- Closes the outer side of a gantry leg that houses a servo, and lets the cable loom in.
- Datum: middle of the leg's foot plate, at its underside; x along the machine, z up.
- Foot plate: 25 thick, but 15 from x -63 to 63, where the gearbox's recess runs out through its outer edge. The leg's top plate ends at z 356.
- Two ribs, 15 thick, end in the cover's plane. The rear one is upright at x -142.5; the front one leans back 11° through x 112.7, z 183. Each has M5 threads at its middle (z 183) and 115 either way along it.
- A chain bracket is screwed to the foot plate's edge from x 85 to 150, up to z 24.
- The loom enters at x -90, z 130 through a bought rubber grommet, its groove 68 across and 2 wide.
- Fixed parts pass 90 outside.
- Load: knocks and chips only. Make 12 a year.

Everything it touches lies in one plane, so this is a flat piece of 2 mm DC01, cut by laser with no bends. The thickness also suits the grommet's groove.

The outline follows the leg: upright at the back, sloping 11° at the front, 301 wide at most and 343 high. At the bottom it laps 12 over the foot plate's edge, and still 2 where the recess runs out, so chips can't fall straight in at the joint. Where the chain bracket sits, the lower edge steps up to z 26 and begins at x 83, which leaves 2 beside and above the bracket. Cover and bracket then come off the leg independently, though the cover stays threaded on the loom. The step also leaves a slot 1 high open over the foot plate, which is little beside the four 25 vents in the rear rib.

Six 5.5 holes take M5 screws into the ribs' edges, three to a rib. The 68 hole for the loom clears the rear rib by 11, and the grommet's 76 flange has flat sheet all round.

The model, in build123d:

```python
"""Far leg cover. Lets the loom in, and leaves room for the X chain's bracket.

x and z run from the brief's datum, but y runs outward from the ribs' outer edges.
"""

import math
from build123d import *

SKIN = 2
GROMMET = (60, 68, 76)
SHOE_T = 25
SHOE_EDGE_XS = (100, 135)
LEG_H = 316
LEG_LEAN = 11
LEG_X = (-150, 151)
RIB = (130, 15)
LEG_COVER_ZS = (-115, 0, 115)
LEG_COVER_DROP = 12
LEG_FLANGE = (240, 15)
THREADS = {3: (0.5, 2.5, 3.4, 6.5, 2.5), 4: (0.7, 3.3, 4.5, 8, 3), 5: (0.8, 4.2, 5.5, 9.5, 4), 6: (1, 5, 6.6, 11, 5), 8: (1.25, 6.8, 9, 14, 6),
    10: (1.5, 8.5, 11, 18, 8), 12: (1, 11, 13, 20, 10), 20: (2.5, 17.5, 22, 33, 17)}
WAYS = {"+x": (1, 0, 0), "-x": (-1, 0, 0), "+y": (0, 1, 0), "-y": (0, -1, 0), "+z": (0, 0, 1), "-z": (0, 0, -1)}
BELOW = (Align.CENTER, Align.CENTER, Align.MAX)
CUT = Mode.SUBTRACT


def on(way, level, points=((0, 0),)):
    """Places on the face that looks along way at that level; a point is the two other coordinates, in the order x, y, z."""
    k = "xyz".index(way[1])
    return [Location(Plane((*p[:k], level, *p[k:]), x_dir=(0, 1, 0) if k == 0 else (1, 0, 0), z_dir=WAYS[way])) for p in points]


def polar(r, angle, at=(0, 0)):
    return at[0] + r * math.cos(math.radians(angle)), at[1] + r * math.sin(math.radians(angle))


def drill(places, d, depth):
    with Locations(*places):
        Cylinder(d / 2, depth, align=BELOW, mode=CUT)


def clear(places, thread, depth, sunk=0):
    """Clearance holes, counterbored so deep."""
    drill(places, THREADS[thread][2], depth)
    if sunk:
        drill(places, THREADS[thread][3], sunk)


def outline(plane, points):
    """A polygon; a third number in a point rounds that corner."""
    with BuildSketch(plane) as section:
        Polygon(*(p[:2] for p in points), align=None)
        for x, y, r in (p for p in points if len(p) == 3):
            fillet(section.vertices().sort_by_distance((x, y, 0))[0], r)
    return section.sketch


LEAN = math.tan(math.radians(LEG_LEAN))
REAR_RIB_X, FRONT_RIB_X = LEG_X[0] + RIB[1] / 2, LEG_X[1] - LEAN * LEG_H / 2 - RIB[1] / 2 / math.cos(math.radians(LEG_LEAN))
LEG_MID = SHOE_T + LEG_H / 2
LEG_COVER_SCREWS = [(REAR_RIB_X, LEG_MID + z) for z in LEG_COVER_ZS] + [polar(z, 90 + LEG_LEAN, (FRONT_RIB_X, LEG_MID)) for z in LEG_COVER_ZS]
LEG_LOOM_PORT = (-90, 130)
LEG_COVER_Z = (SHOE_T - LEG_COVER_DROP, SHOE_T + LEG_H + LEG_FLANGE[1])

with BuildPart() as cover:
    (low, high), notch = LEG_COVER_Z, (SHOE_EDGE_XS[0] - 17, SHOE_T + 1)
    extrude(outline(Plane.XZ, [(LEG_X[0], low), (notch[0], low), notch, (LEG_X[1], notch[1]), (LEG_X[1] - LEAN * (high - notch[1]), high), (LEG_X[0], high)]), -SKIN)
    clear(on("+y", SKIN, LEG_COVER_SCREWS), 5, SKIN)
    drill(on("+y", SKIN, [LEG_LOOM_PORT]), GROMMET[1], SKIN)

result = cover.part
```
